Two sheet-metal side channels of a roller lane must stay parallel, with their inner faces 336 mm apart, or the rollers' axles could slip out of their holes. This part joins them at points 52 mm below the channels' top edges, where each has a clearance hole for M6. The rollers above come down to 40 mm below that edge, and the channels' lower lips begin at 66 mm. Loads are light: a 6 kg carton knocking sideways on its guide, and the pull of the screws themselves. The lane stands indoors. At eight to a machine we need 400 a year.

Length is what matters here. I saw 16 mm round bar in 6061-T6 to 336 mm and tap both ends. Round bar needs no other machining and can go in at any angle.

A tube with nuts would be lighter, but it would need threaded ends fitted. Solid bar takes the thread directly, and 16 mm leaves 5 mm of metal round an M6 hole. That ring is also the face which the channel is pulled against, and it keeps the sheet square to the tie.

The diameter fits the space: 4 mm stay free under the rollers and 6 mm above the lips.

Each thread is 16 mm deep, well over twice the screw's diameter, so the screw can be tightened fully in aluminium and undone again when a channel has to come off.

The model, in CadQuery:

```python
"""Cross tie."""

import cadquery as cq

PITCH = {6: 1}
INFEED_W = 340
CHANNEL_T = 2
CROSS_TIE_D = 16
CLEAR_W = INFEED_W - 2 * CHANNEL_T


def tapped(part, face, screw, thread, spare=3):
    """A tapped hole; a blind one is drilled so many spare pitches deeper."""
    pitch = PITCH[screw]
    return (
        part.faces(face).workplane().hole(screw - pitch, thread + spare * pitch)
        .faces(face).workplane().hole(screw, thread)
    )


tie = cq.Workplane("YZ").circle(CROSS_TIE_D / 2).extrude(CLEAR_W / 2, both=True)
for end in ("<X", ">X"):
    tie = tapped(tie, end, 6, 16)

result = tie
```
